Design the clamp that carries a horizontal 16 mm rod on the 50 mm column of a laboratory stand. The two axes cross at right angles, 40 mm apart. With the rod fully out, it carries a flask and its holder, 200 N at 300 mm from the point where it passes the column. Users slide the rod in and out and lock it by hand; the clamp's height is changed less often, with a key, and must not scar the column's thin wall. Each stand has two, which makes 600 a year.

The load tips the clamp with 200 x 0.3 = 60 N m, so both bores need length. I make the column hub 52 mm high, which turns the moment into about 1,150 N at its rims, and the rod's web 54 mm long. The shape is sand cast in aluminium A356, then bored 50.4 mm for the column and reamed 16.1 mm for the rod. With the axes 40 mm apart, 6.7 mm of metal remains between the bores.

No slit is needed: screws press each bar against the far side of its bore. Two M6 threads, 120° apart on the side away from the rod, take brass-tipped set screws for the column. A third M6 thread passes through the 10 mm outer wall of the rod's boss, where a hand screw is easy to reach.

CAD program (OpenSCAD, mm):

```openscad
// Cross clamp.

$fn = 96;

DRAFT = 1.5;  // degrees, on all sand castings
SLIDE = 0.1;  // a clamp's bore over the bright bar that it takes
COLUMN_D = 50;
COLUMN_BORE = COLUMN_D + 0.4;  // room for the tube's tolerance
HUB_D = 66;  // every casting that rides on the column
ROD_D = 16;
ROD_OFF = 40;
CLAMP_H = 52;
CLAMP_BOSS = 36;
CLAMP_L = 54;
FILLET = 2;
eps = 0.01;

// [angle, distance from the column's axis]
CLAMP_TIPS = [for (a = [30, 150]) [a, COLUMN_D / 2]];
STAR_TIP = [-90, ROD_OFF + ROD_D / 2];

// Threads through a wall, from the bore outward.
module tap(tips, d, wall) {
    for (tip = tips)
        rotate([0, 0, tip[0]])
            translate([tip[1] - 2, 0, 0])
                rotate([0, 90, 0])
                    cylinder(d = d, h = wall + 4);
}

// Section of a cast body that narrows both ways from the parting at 0.
module drafted(width, up, down) {
    w = width / 2;
    top = w - up * tan(DRAFT);
    bottom = w - down * tan(DRAFT);
    polygon([[-bottom, -down], [bottom, -down], [w, 0],
             [top, up], [-top, up], [-w, 0]]);
}

// A drafted hub with rounded rims.
module barrel(d, up, down) {
    rotate_extrude()
        intersection() {
            offset(r = FILLET) offset(delta = -FILLET) drafted(d, up, down);
            translate([0, -down - 1]) square([d, up + down + 2]);
        }
}

// The fillet between the web's flat top and the hub, on the web's side.
module web_fillet(d, boss) {
    z = boss / 2 + FILLET;
    r = d / 2 - z * tan(DRAFT) + FILLET / cos(DRAFT);
    steps = 24;
    arc = [for (i = [0 : steps])
        let (a = 270 - i * (90 - DRAFT) / steps)
        [r + FILLET * cos(a), z + FILLET * sin(a)]];
    rotate([0, 0, 180])
        rotate_extrude(angle = 180)
            polygon(concat(
                [[d / 2 - 3, boss / 2 - 1], [r, boss / 2 - 1]],
                arc,
                [[d / 2 - 3, arc[steps][1]]]));
}

// A hub for the column, crossed by a round-ended web that reaches from y = near to far.
module clamp_casting(up, down, boss, near, far) {
    intersection() {
        union() {
            rotate([90, 0, 90])
                linear_extrude(2 * CLAMP_L, center = true)
                    hull()
                        for (y = [near, far])
                            translate([y, 0]) circle(d = boss);
            web_fillet(HUB_D, boss);
            mirror([0, 0, 1]) web_fillet(HUB_D, boss);
        }
        rotate([90, 0, 0])
            linear_extrude(4 * HUB_D, center = true)
                drafted(CLAMP_L, boss, boss);
    }
    barrel(HUB_D, up, down);
}

module cross_clamp_casting() {
    clamp_casting(CLAMP_H / 2, CLAMP_H / 2, CLAMP_BOSS, -ROD_OFF, 0);
}

difference() {
    cross_clamp_casting();
    cylinder(d = COLUMN_BORE, h = CLAMP_H + 2 * eps, center = true);
    translate([0, -ROD_OFF, 0])
        rotate([0, 90, 0])
            cylinder(d = ROD_D + SLIDE, h = CLAMP_L + 2 * eps, center = true);
    tap(concat(CLAMP_TIPS, [STAR_TIP]), 6, 10);
}
```
